- Lower front cover of a mobile robot's body, which is 640 mm wide with corners of 40 mm radius. Heights are from the body's lower edge, depths from its front face.
- It wraps both front corners and meets the side panels, whose edges lie 73.5 mm back. The upper cover's edge is at 133.5 mm height.
- At its foot a separate access panel, 464 wide and 51 high, sits flush in the middle.
- Above that, a camera frame 172 mm wide fills the face flush from 101 to 132.5 mm height. Its rim is bonded to the cover's back.
- Brackets 2 mm inside the outline offer M3 threads: at ±200 mm from the middle, 67 high, and on each flank 62 mm back, 72 high.
- Visible from all sides; knocks from trolleys.
- 150 a year, removable for service.

The brackets stand 2 mm inside the outline, so 2 mm sheet comes out flush. I choose DC01, which rolls cleanly to the 40 mm corners and paints well. At 150 a year a laser-cut blank with two rolled corners needs no tool of its own.

The cover is one U-shaped band, 132.5 mm high, with flanks that run 72.5 mm back. That leaves a 1 mm seam to the side panels and to the upper cover.

The access opening is 466 x 52 mm, 1 mm larger than its panel on each free side, and open at the bottom. The camera opening is 173 mm wide and open at the top, so its frame has half a millimetre at each side. Between the two, a strip 48.5 mm high ties the halves together.

The four screw holes are 4 mm for M3. This play lets the fitter even out the seams before tightening.

CAD program (build123d, mm):

```python
"""Front cover. The origin is on the floor under the robot's middle: the body's lower edge is z = 140, and its front face y = -400."""

from build123d import *

COVER_HOLE = 4  # for M3; the threads behind are tapped in one jig after welding
HALF_W, HALF_L, CORNER_R, SKIN = 320, 400, 40, 2
BODY_Z = 140
SEAM_Z = 273
SEAM_Y, SEAM = 327, 0.5  # SEAM: from the middle of a seam to each cover
CAP_Y = SEAM_Y + SEAM
PANEL_X, PANEL_Z = 232, 191
RECESS_X = 86
RECESS_Z = 241
END_SCREW_X, END_SCREW_Z = 200, (182, 207)
POST_Y = 328
LOW_SCREW_Z = 212
NEAR = 10


def level(z):
    return Plane.XY.offset(z)


FRONT, SIDE = Plane.XZ.offset(HALF_L), Plane.YZ.offset(HALF_W)


def pair(pitch, at=(0, 0), along="x"):
    return [(at[0] + s * pitch / 2, at[1]) if along == "x" else (at[0], at[1] + s * pitch / 2) for s in (-1, 1)]


def pad(plane, size, height, points=((0, 0),), r=0, mode=Mode.ADD, taper=0):
    """Rectangles, with corners of radius r, extruded from the plane."""
    with BuildSketch(plane) as sketch:
        with Locations(*points):
            RectangleRounded(size[0], size[1], r) if r else Rectangle(size[0], size[1])
    extrude(sketch.sketch, amount=height, dir=plane.z_dir, mode=mode, taper=taper)


def pocket(plane, size, depth, points=((0, 0),), r=0):
    pad(plane, size, -depth, points, r, Mode.SUBTRACT)


def boss(plane, d, height, points=((0, 0),), mode=Mode.ADD, taper=0):
    with BuildSketch(plane) as sketch:
        with Locations(*points):
            Circle(d / 2)
    extrude(sketch.sketch, amount=height, dir=plane.z_dir, mode=mode, taper=taper)


def hole(plane, d, depth, points=((0, 0),)):
    boss(plane, d, -depth, points, Mode.SUBTRACT)


def fold(plane, line, t, r, width):
    """A strip of thickness t, bent along its middle line with inside radius r, and extruded by width."""
    points = [Vector(*p) for p in line]
    ways = [(b - a).normalized() for a, b in zip(points, points[1:])]
    lefts = [Vector(-w.Y, w.X) for w in ways]
    mitres = [lefts[0], *((a + b) / (1 + a.dot(b)) for a, b in zip(lefts, lefts[1:])), lefts[-1]]
    left, right = ([p + m * side * t / 2 for p, m in zip(points, mitres)] for side in (1, -1))
    with BuildSketch(plane) as sketch:
        Polygon(*[(p.X, p.Y) for p in right + left[::-1]], align=None)
        for k in range(1, len(points) - 1):
            inside, outside = (left[k], right[k]) if ways[k - 1].cross(ways[k]).Z > 0 else (right[k], left[k])
            fillet(sketch.vertices().sort_by_distance(inside)[0], r)
            fillet(sketch.vertices().sort_by_distance(outside)[0], r + t)
    extrude(sketch.sketch, amount=width, dir=plane.z_dir)


def band(z0, z1):
    """The wall of an end cover, from one upright seam round both corners to the other."""
    x, y = HALF_W - SKIN / 2, HALF_L - SKIN / 2
    fold(level(z0), [(-x, -CAP_Y), (-x, -y), (x, -y), (x, -CAP_Y)], SKIN, CORNER_R - SKIN, z1 - z0)


PANEL_SCREWS, END_SCREWS = (pair(2 * END_SCREW_X, (0, z)) for z in END_SCREW_Z)


def lower_band():
    band(BODY_Z, SEAM_Z - SEAM)
    hole(FRONT, COVER_HOLE, SKIN, END_SCREWS)
    hole(SIDE, COVER_HOLE, 2 * HALF_W, [(-POST_Y - NEAR, LOW_SCREW_Z)])


with BuildPart() as part:
    lower_band()
    pocket(FRONT, (2 * (PANEL_X + 2 * SEAM), 2 * (PANEL_Z + 2 * SEAM - BODY_Z)), SKIN, [(0, BODY_Z)], r=1)
    pocket(FRONT, (2 * (RECESS_X + SEAM), 2 * (SEAM_Z - RECESS_Z + SEAM)), SKIN, [(0, SEAM_Z)])

result = part.part
```
